- Bolts a hose boom to the top of a robot's forearm.
- Datum: the centre of a flat pad, with four M8 threads, 17 mm deep, at ±30 mm along the forearm and ±28 across.
- The boom is a steel tube, 28 mm outside, welded on square by its end. Its axis starts 58 mm ahead of the datum and 35 up, and points forward, 22° above the pad.
- The screws must take a straight key with the boom in place.
- If the hose snags, the boom's root sees 100 N·m, bending it up or down.
- Indoors, dusty.
- One per arm, 400 a year.

A tab square to a boom that rises 22° leans back over the pad at 68°. One bend in a 6 mm sheet gives that, so the foot is laser-cut and folded, 88 mm wide.

The bend's outer radius of 16 mm uses up 24 mm of the tab, measured from the corner. The tube's edge starts there, and the tab runs on to 60 mm, which leaves 8 mm for the weld beyond the tube. The tip of the tab still clears the nearest screw heads by 7 mm, so a key goes in straight.

The base is 120 mm long. Its weak line runs through the two 9 mm holes next to the tab: 100,000 / (70 × 6² / 6) = 238 MPa. S235 would yield there, so I take S355. It is painted after welding.

CAD program (build123d, mm):

```python
"""Boom foot."""

import math
from collections import namedtuple
from build123d import *

CLEARANCE = {3: 3.4, 4: 4.5, 5: 5.5, 6: 6.6, 8: 9, 10: 11, 12: 13.5, 16: 17.5, 20: 24}
Sheet = namedtuple("Sheet", "thick radius legs start stop")
BOOM_ANGLE = 22
BOOM_TAB = 38


def polar(radius, degrees):
    return radius * math.cos(math.radians(degrees)), radius * math.sin(math.radians(degrees))


def top(z, x=0, y=0, way=1):
    """A face that looks up (or down)."""
    return Plane((x, y, z), (1, 0, 0), (0, 0, way))


def outline(corners):
    """A polygon whose corners (x, y) or (x, y, radius) are rounded."""
    with BuildSketch() as sketch:
        with BuildLine():
            Polyline(*[corner[:2] for corner in corners], close=True)
        make_face()
        for x, y, radius in (corner for corner in corners if len(corner) > 2):
            fillet(sketch.vertices().sort_by_distance((x, y, 0))[0], radius)
    return sketch.face()


def spun(corners, plane=Plane.XY):
    """A profile (radius, height) revolved about the plane's normal."""
    with BuildPart() as part:
        revolve(plane.location * (Plane.XZ * outline(corners)), Axis(plane.origin, plane.z_dir))
    return part.part


def rod(plane, d, start, stop, bore=0):
    """A cylinder or tube along the plane's normal."""
    return spun([(bore / 2, start), (d / 2, start), (d / 2, stop), (bore / 2, stop)], plane)


BOOM_SCREWS = [(x, y) for x in (-30, 30) for y in (-28, 28)]


def folded(sheet):
    points = [Vector(*leg) for leg in sheet.legs]
    ways = [(b - a).normalized() for a, b in zip(points, points[1:])]
    left = [Vector(-way.Y, way.X) for way in ways]
    face, back = [], []
    for point, a, b in zip(points, left[:1] + left, left + left[-1:]):
        turn, across = a.cross(b).Z, point + (a + b) * (sheet.thick / (1 + a.dot(b)))
        face.append((point.X, point.Y, sheet.radius + sheet.thick * (turn > 0))[:3 if turn else 2])
        back.append((across.X, across.Y, sheet.radius + sheet.thick * (turn < 0))[:3 if turn else 2])
    return Solid.extrude(top(sheet.start) * outline(face + back[::-1]), (0, 0, sheet.stop - sheet.start))


def pierce(plane, points, d, deep=7):
    """Laser-cut holes in the leg that lies on the plane."""
    add([rod(plane.shift_origin(plane.from_local_coords(point)), d, -deep, 1) for point in points], mode=Mode.SUBTRACT)


TAB_WAY = Vector(polar(1, 90 - BOOM_ANGLE))
BOOM_FOOT = Sheet(6, 10, [tuple(Vector(-72, 0) + TAB_WAY * (BOOM_TAB + 22))[:2], (-72, 0), (48, 0)], -44, 44)

with BuildPart() as foot:
    add(Plane.XZ * folded(BOOM_FOOT))
    pierce(top(BOOM_FOOT.thick), BOOM_SCREWS, CLEARANCE[8])

result = foot.part
```
